Close the back of an indicator stand's wrist socket, and let the socket turn on the arm.

Heights from the ball's centre, arm upward. The socket ends at 12 mm, where it is 17.8 mm across, and is tapped M16 × 0.75 for 4.4 mm down from there. The arm's end face, 12 mm across, is at 15.5 mm. A journal screwed to the arm passes through your part: 10.95 mm across from the arm down to 14.2 mm, then a cone at 15° to the axis that widens to 13 mm at 10.4 mm, and straight to its end at 10 mm. Below it a 13 mm cup slides.

When the arm is locked, the socket is pulled off the arm with 2.4 kN, and your part must bring that force to the cone and hold there by friction. Loose, it must turn freely. Hands touch the outside. 4,000 a year.

Force comes in at the thread and leaves at the cone, so the two lie close together. The inside has an 11 mm bore for the journal, then a 15° cone that opens to 13.2 mm, then a straight bore in which the cup slides.

The top face is at 15.3 mm. That leaves 0.2 mm to the arm, so a loose cap is free to turn, and a locked one seats on the cone alone.

The M16 × 0.75 plug is 4 mm long in a 4.4 mm thread, so the shoulder at 12 mm meets the socket first. A fine thread is needed here: only about 0.9 mm of wall remains between its root and the 13.2 mm bore.

Outside, a curve leads from the socket's 17.8 mm to 13.4 mm near the arm, without a step for the hand. It is turned from free-cutting steel 11SMnPb30 and blackened.

The model, in CadQuery:

```python
"""Upper cap."""

import math
import cadquery as cq

RELIEF = {0.5: 0.9, 0.75: 0.9, 1: 1.3}


class UPPER:
    barrel, belly, top, top_d = 20, 7, 15.5, 13
    seam, thread, plug = 12, 16, 4
    floor, room, journal = 10, 13.2, 11


CAP_PITCH = 0.75
SWIVEL_ANGLE = 15
END_PLAY = 0.2


def bulge(run, rise):
    """Radius of an arc that leaves a straight line by rise over run."""
    return (run ** 2 + rise ** 2) / (2 * rise)


def core(d, pitch):
    """Radius of a thread's relief."""
    return d / 2 - 0.7 * pitch


def spigot(d, pitch, shoulder, tip):
    """Outline of a threaded end, from its chamfer to the relief at the shoulder."""
    way, r, root = (1 if shoulder > tip else -1), d / 2, core(d, pitch)
    return [
        (root, tip),
        (r, tip + way * (r - root)),
        (r, shoulder - way * RELIEF[pitch]),
        (root, shoulder - way * RELIEF[pitch]),
        (root, shoulder),
    ]


def dome_radius(s):
    return bulge(s.top - s.belly, (s.barrel - s.top_d) / 2)


def dome(s, z):
    """A point of the arc that leads from a socket's belly, over its cap, to the arm."""
    r = dome_radius(s)
    return s.barrel / 2 - r + math.sqrt(r * r - (z - s.belly) ** 2), z


def swivel_cone(s, d):
    """The point at diameter d of the cone between swivel and cap."""
    return d / 2, s.floor + (s.room - d) / 2 / math.tan(math.radians(SWIVEL_ANGLE))


s = UPPER

tip, top = s.seam - s.plug, s.top - END_PLAY

result = (
    cq.Workplane("XZ")
    .polyline([
        dome(s, top),
        (s.journal / 2, top),
        swivel_cone(s, s.journal),
        swivel_cone(s, s.room),
        (s.room / 2, tip),
        *spigot(s.thread, CAP_PITCH, s.seam, tip),
        dome(s, s.seam),
    ])
    .threePointArc(dome(s, (s.seam + top) / 2), dome(s, top))
    .close()
    .revolve(360, (0, 0, 0), (0, 1, 0))
)
```
